In two places on a hand-guided arm a servo stands on its tail in a seat that leaves one flank and part of its back bare. A sleeve slipped over seat and servo closes the grip. Sizes are from the servo's output axis, the case's middle and its long centre line.

- Servo case: 24.7 between flanks, 31.8 front to back. On its back a cover stands 2.1 proud, 18.6 wide, from 17 to 29.5 towards the tail.
- Seat: from 16.8 to 44.2 towards the tail. Its outside lies 16.5 out on the closed flank, 26 in front and 19.5 behind. Its back wall ends 4 past the centre line, towards the bare flank.
- One M2 screw goes through the sleeve into the case's back, 32.75 towards the tail and 10.25 towards the bare flank. A driver must reach a second one there, 10.25 the other way, and two in front, 29 towards the tail and 10.25 each side.
- Two flat leads leave the back at the rim, below a cheek of 12 radius that turns round the axis. One must be held outside.
- A push on the handle twists the case about its length with up to 7.7 N m.
- 200 a year, indoors.

The twist tries to burst the sleeve open: 7.7 N m over the 28 mm between the flank's crush ribs is about 275 N. I therefore print it on end, so the layers run round it like hoops. The weakest section in tension, the 2 mm back wall beside the notch, has 43 mm², which gives at most 6.4 MPa. PLA bears that indoors.

Bending is worse. The wall over the bare flank is flat, 27.4 mm long and 42 mm from front to back. With the twist on the flanks alone, the front rib pushes it 12 mm from its front end. Held at both ends, it then carries 1.7 N m at the front corner. At 1.9 mm thick it would see about 100 MPa there, twice what PLA bears. The walls over the bare flank and in front are therefore both 4 mm thick, and the 4 mm radius on the corner between them keeps that thickness all the way round. Bending stays at about 30 MPa, even beside the front recesses.

The sleeve has 0.2 mm of play on the seat. On the servo's bare sides crush ribs bear on the case. The one at the back just touches it at nominal size, and the screw draws the two together. On the flank, that play and a wide print could leave such ribs with a gap of 0.3 mm, so the two there stand 0.3 mm further in. They slope at the rim, so that the servo slides in past them.

A notch 16 mm wide and 6 mm deep in the rim lets the leads out below the turning cheek. A clip on the back pinches one of them. Printed tail end down, it starts 9 mm above the bed and juts out 3.8 mm, so it needs a support under it. Pointed recesses give the driver its way to the other three screws, and the single shared screw at the back keeps the sleeve from sliding off.

Eight diamond holes go through the 4.8 mm wall on the closed flank.

The model, in CadQuery:

```python
"""Servo sleeve. Origin on the servo's output axis, at the case's middle; x runs away from the tail, y to the bare flank, z to the front."""

import math
import cadquery as cq

HEAD, TAIL, CASE_HALF, LEDGE = 10.1, 35.1, 12.35, 15.9
REAR_COVER = (-29.5, 9.3, 18)         # raised cover: from x, half width, height
FRONT_HOLES_X = -29
REAR_HOLES_X = -32.75
HOLES_Y = 10.25
RUNNING = 0.1
M2_CLEAR = 2.2
M2_RECESS = 4.2
M2_FLOOR = 2
POCKET_PLAY = 0.25
SLIDE_PLAY = 0.2
LEAD_IN = 0.5
RIB_WIDTH, FLANK_RIB_AT, LEDGE_RIB_AT, POCKET_RAMP = 1.2, 14, 10.9, 1.5      # crush ribs in the servo pockets, and their lead-in
POCKET_HALF, POCKET_LEDGE = CASE_HALF + POCKET_PLAY, LEDGE + POCKET_PLAY
POCKET_FLOOR, M2_SEAT = -TAIL - RUNNING, LEDGE + M2_FLOOR
CLIP = (10, 11, 3.8)                  # cable clip: length, width, height
CLIP_WAIST, CLIP_BELL, CLIP_FLARE = (4.6, 1.2), (6.8, 2.4), 2      # a lead is pinched in the waist and leaves by a bell mouth
CLIP_MOUTH = 1                        # narrower than a wire
DIAMOND_ROUND = 0.5                   # corners of the lattice holes
FAR = 70                              # reach of a cut that runs out of its piece
SEAT_X, SEAT_WALL, SEAT_SIDE, SEAT_CORNER = (-44.2, -16.8), 16.5, 26, 2      # in the servo's frame
SEAT_RETURN = (4, -19.5)              # reach and outside of the wall that braces the seat's free edge
SLEEVE_Y, SLEEVE_Z, SLEEVE_CORNERS = (-21.5, 16.6), (-21.7, 30.2), (5.5, 4, 3)      # 4 thick over the bare flank and in front, against bending
FLANK_CRUSH = 0.3                     # the flank's ribs reach this far inside the case's nominal face
VENT_ROWS, VENT_MIDDLE, VENT_PITCH, VENT = (-25.7, -35.7), 4, 8.8, (5.6, 4)
SLEEVE_CLIP = (-30, 2)
RIM_NOTCH = (8, 6)                    # half width and depth: the leads leave below the sweep of the fork's cheek


def case_holes(x):
    return [(x, y) for y in (HOLES_Y, -HOLES_Y)]


def rib(at, wall, tip):
    """The corners (along, across) of a crush rib that stands on a wall."""
    return [(at - RIB_WIDTH, wall), (at - RIB_WIDTH / 2, tip), (at + RIB_WIDTH / 2, tip), (at + RIB_WIDTH, wall)]


def pocket_mouth(x):
    """The lead-in on all four sides of a pocket that opens at x."""
    play = POCKET_PLAY + LEAD_IN
    return (
        cq.Workplane("YZ", origin=(x - POCKET_RAMP, 0, 0))
        .rect(2 * CASE_HALF, 2 * LEDGE)
        .workplane(offset=POCKET_RAMP)
        .rect(2 * (CASE_HALF + play), 2 * (LEDGE + play))
        .loft()
    )


def teardrops(places, z0, z1):
    """Screw recesses with a roof that prints without support, pointing along x."""
    r = M2_RECESS / 2
    t = r / math.sqrt(2)
    drop = (
        cq.Sketch()
        .segment((t, -t), (2 * t, 0))
        .segment((2 * t, 0), (t, t))
        .arc((t, t), (-r, 0), (t, -t))
        .assemble()
    )
    return cq.Workplane("XY", origin=(0, 0, z0)).pushPoints(places).placeSketch(drop).extrude(z1 - z0)


def lead_way(length, z):
    """The way of a flat lead along x: a waist that pinches it, between two bell mouths."""
    return (
        cq.Workplane("YZ", origin=(-length / 2, 0, z))
        .rect(*CLIP_BELL)
        .workplane(offset=CLIP_FLARE)
        .rect(*CLIP_WAIST)
        .workplane(offset=length - 2 * CLIP_FLARE)
        .rect(*CLIP_WAIST)
        .workplane(offset=CLIP_FLARE)
        .rect(*CLIP_BELL)
        .loft(ruled=True)
    )


def cable_clip():
    """Two hooks on z = 0 that grip a lead running along x; it snaps in edgewise between them."""
    length, width, height = CLIP
    middle, mouth = CLIP_BELL[1] / 2, CLIP_MOUTH / 2
    slit = (
        cq.Workplane("YZ", origin=(-length / 2, 0, 0))
        .polyline([
            (mouth, middle), (mouth, height - LEAD_IN), (mouth + LEAD_IN, height),
            (-mouth - LEAD_IN, height), (-mouth, height - LEAD_IN), (-mouth, middle),
        ])
        .close()
        .extrude(length)
    )
    return (
        cq.Workplane("XY", origin=(0, 0, -1))
        .box(length, width, height + 1, centered=(True, True, False))
        .edges("|X and >Z").fillet(1)
        .cut(lead_way(length, middle))
        .cut(slit)
    )


def rim_notch():
    """In the rim of a seat and its sleeve, behind the servo's sockets."""
    half, depth = RIM_NOTCH
    return (
        cq.Workplane("XY", origin=(SEAT_X[1] - depth, -half, SLEEVE_Z[0]))
        .box(depth, 2 * half, -LEDGE - SLEEVE_Z[0], centered=False)
        .edges("|Z and <X").fillet(1)
    )


def seat(play, close):
    """The seat, with play round its walls and close on the two sides where the servo lies open."""
    wall, side, reach, rear = -SEAT_WALL - play, SEAT_SIDE + play, SEAT_RETURN[0] + play, SEAT_RETURN[1] - play
    return (
        cq.Workplane("YZ", origin=(SEAT_X[0], 0, 0))
        .polyline([
            (wall, side), (CASE_HALF + close, side), (CASE_HALF + close, -LEDGE - close),
            (reach, -LEDGE - close), (reach, rear), (wall, rear),
        ])
        .close()
        .extrude(SEAT_X[1] - SEAT_X[0])
        .edges("|X and <Y").fillet(SEAT_CORNER)
    )


(y0, y1), (z0, z1), (large, middle, small) = SLEEVE_Y, SLEEVE_Z, SLEEVE_CORNERS
vents = [(x, VENT_MIDDLE + (k - 1.5) * VENT_PITCH) for x in VENT_ROWS for k in range(4)]

sleeve = (
    cq.Workplane("XY", origin=(SEAT_X[0], y0, z0))
    .box(SEAT_X[1] - SEAT_X[0], y1 - y0, z1 - z0, centered=False)
    .edges("|X and <Y").fillet(large)
    .edges("|X and >Y and >Z").fillet(middle)
    .edges("|X and >Y and <Z").fillet(small)
    .cut(seat(SLIDE_PLAY, POCKET_PLAY))
    .faces("<X or >X").edges().chamfer(LEAD_IN)
)

# crush ribs on the two sides where it closes the servo's pocket
tail_end = POCKET_FLOOR + SLIDE_PLAY
ribs = [[(y, z) for z, y in rib(at, POCKET_HALF, CASE_HALF)] for at in (FLANK_RIB_AT, -FLANK_RIB_AT)]
ribs.append(rib(LEDGE_RIB_AT, -POCKET_LEDGE, -LEDGE))
for corners in ribs:
    sleeve = sleeve.union(
        cq.Workplane("YZ", origin=(tail_end, 0, 0))
        .polyline(corners).close()
        .extrude(SEAT_X[1] - LEAD_IN - tail_end)
    )

# room for the servo's rear cover, and the pocket's lead-in
start, half, height = REAR_COVER[0] - POCKET_PLAY, REAR_COVER[1] + POCKET_PLAY, REAR_COVER[2] + POCKET_PLAY
cover = cq.Workplane("XY", origin=(start, -half, -height)).box(HEAD - start, 2 * half, height, centered=False)
sleeve = sleeve.cut(cover).cut(pocket_mouth(SEAT_X[1]))

# the flank's two ribs get a crest, which slopes on from the lead-in
mouth_end, tip = SEAT_X[1] - POCKET_RAMP, CASE_HALF - FLANK_CRUSH
crest = [(tail_end, POCKET_HALF), (tail_end, tip), (mouth_end - 2 * FLANK_CRUSH, tip), (mouth_end, CASE_HALF), (mouth_end, POCKET_HALF)]
for at in (FLANK_RIB_AT, -FLANK_RIB_AT):
    sleeve = sleeve.union(
        cq.Workplane("XY", origin=(0, 0, at - RIB_WIDTH / 2)).polyline(crest).close().extrude(RIB_WIDTH)
    )

sleeve = sleeve.cut(rim_notch())

# holes and recesses for the M2 screws
screws = (
    cq.Workplane("XY", origin=(0, 0, -M2_SEAT))
    .pushPoints(case_holes(REAR_HOLES_X))
    .circle(M2_CLEAR / 2)
    .extrude(M2_FLOOR)
)
sleeve = (
    sleeve.cut(screws)
    .cut(teardrops(case_holes(REAR_HOLES_X), -M2_SEAT, -FAR))
    .cut(teardrops(case_holes(FRONT_HOLES_X), SEAT_SIDE, z1))
)

# lattice holes, long in x, with eased corners
u, v = VENT[0] / 2, VENT[1] / 2
diamond = cq.Sketch().polygon([(-u, 0), (0, -v), (u, 0), (0, v), (-u, 0)]).vertices().fillet(DIAMOND_ROUND)
lattice = (
    cq.Workplane("XZ", origin=(0, y0, 0))
    .pushPoints(vents)
    .placeSketch(diamond)
    .extrude(y0 + SEAT_WALL)
)
sleeve = sleeve.cut(lattice)

clip = cable_clip().rotate((0, 0, 0), (1, 0, 0), 180).translate((*SLEEVE_CLIP, z0))
result = sleeve.union(clip)
```
